A robot carriage rolls on flat rails and drives itself along one of them with a pinion. This part is one length of that rail. Equal lengths follow each other at 1,005.3 mm, and both rolling and meshing must carry on across the joints.

Across the track, sizes count from the line of the fixing screws.

- Seat below: 30 mm wide, centred on the line, with eight M12 threads 125.66 mm apart.
- Pinion: module 4, 20°, straight teeth, 30 mm wide; pitch line 19 mm inward; up to 4 kN along the track.
- Rollers, 52 mm in diameter, run on top and underneath from 22 to 45 mm outward, with up to 5 kN each, or 10 kN in a crash, and on the outer edge at 45 mm.
- The rail is 25 mm thick to suit the rollers.
- Chips and coolant mist are about.
- 180 a year.

Rolling and meshing both want a hard surface, so one bar of C45, hardened and ground, does both. It is 68 mm wide: 45 mm outward to the side race and 23 mm inward to the tooth tips.

Eighty teeth make 1,005.3 mm. The bar is 0.2 mm shorter and ends in the middle of a tooth gap, so the pinion never meets a split tooth. The screws stand ten teeth apart. Their heads sink 13 mm, and the counterbores end 12 mm short of the rollers' path. Toward the rack 4 mm remain between tooth root and counterbore.

The outer race overhangs the seat. In a crash a 10 kN roller bends it with about 190 N·m; over a strip only 40 mm wide that is 46 MPa.

Two 8 mm holes near the ends take spring pins. The screw holes leave the rail 0.75 mm of play each way, and butted ends would put the pitch 0.2 mm out. So the rail is first set straight, and to its neighbour's teeth with a gauge rack across the joint; then it is screwed down, and the seat is drilled through the two holes.

The model, in FreeCAD:

```python
"""Long rack rail."""

import math
import FreeCAD as App
import Part
from FreeCAD import Vector

CLEAR = {3: 3.4, 4: 4.5, 5: 5.5, 6: 6.6, 8: 9, 10: 11, 12: 13.5, 16: 17.5}  # ISO 273
COUNTERBORE = {3: 6.5, 4: 8, 5: 10, 6: 11, 8: 15, 10: 18, 12: 20, 16: 26}  # DIN 974

BASE_W = 340
SEAT = 30
PINION_MODULE = 4
TOOTH_PITCH = math.pi * PINION_MODULE
LONG_TEETH, SCREW_TEETH = 80, 10
RAIL_OUT, RAIL_IN, RAIL_T, RAIL_GAP = 200, 132, 25, 0.2
RAIL_Y = (BASE_W - SEAT) / 2  # line of the screws


def drill(x, d, depth):
    """A cutter that enters the top of the rail on the line of the screws."""
    return Part.makeCylinder(d / 2, depth, Vector(x, 0, RAIL_T - depth))


def rail(count):
    """A rail piece of so many tooth pitches; its screws stand on y = 0 and its races toward +y."""
    inner, outer = RAIL_IN - RAIL_Y, RAIL_OUT - RAIL_Y
    depth, slope = 2.25 * PINION_MODULE, math.tan(math.radians(20))
    mouth = TOOTH_PITCH / 4 + PINION_MODULE * slope
    end = (count * TOOTH_PITCH - RAIL_GAP) / 2
    root = inner + depth

    points = [Vector(end, outer, 0), Vector(-end, outer, 0), Vector(-end, root, 0)]
    for k in range(count):
        left = (k - count / 2) * TOOTH_PITCH  # middles of the gaps beside the tooth
        right = left + TOOTH_PITCH
        points += [
            Vector(left + mouth - depth * slope, root, 0),
            Vector(left + mouth, inner, 0),
            Vector(right - mouth, inner, 0),
            Vector(right - mouth + depth * slope, root, 0),
        ]
    points += [Vector(end, root, 0), points[0]]
    bar = Part.Face(Part.makePolygon(points)).extrude(Vector(0, 0, RAIL_T))

    cutters = []
    for k in range(0, count, SCREW_TEETH):
        x = (k + (SCREW_TEETH - count) / 2) * TOOTH_PITCH
        cutters += [drill(x, CLEAR[12], RAIL_T), drill(x, COUNTERBORE[12], 13)]
    for s in (-1, 1):  # dowels
        cutters.append(drill(s * (count / 2 - 3) * TOOTH_PITCH, 8, RAIL_T))
    return bar.cut(cutters)


result = rail(LONG_TEETH)
Part.show(result)
```
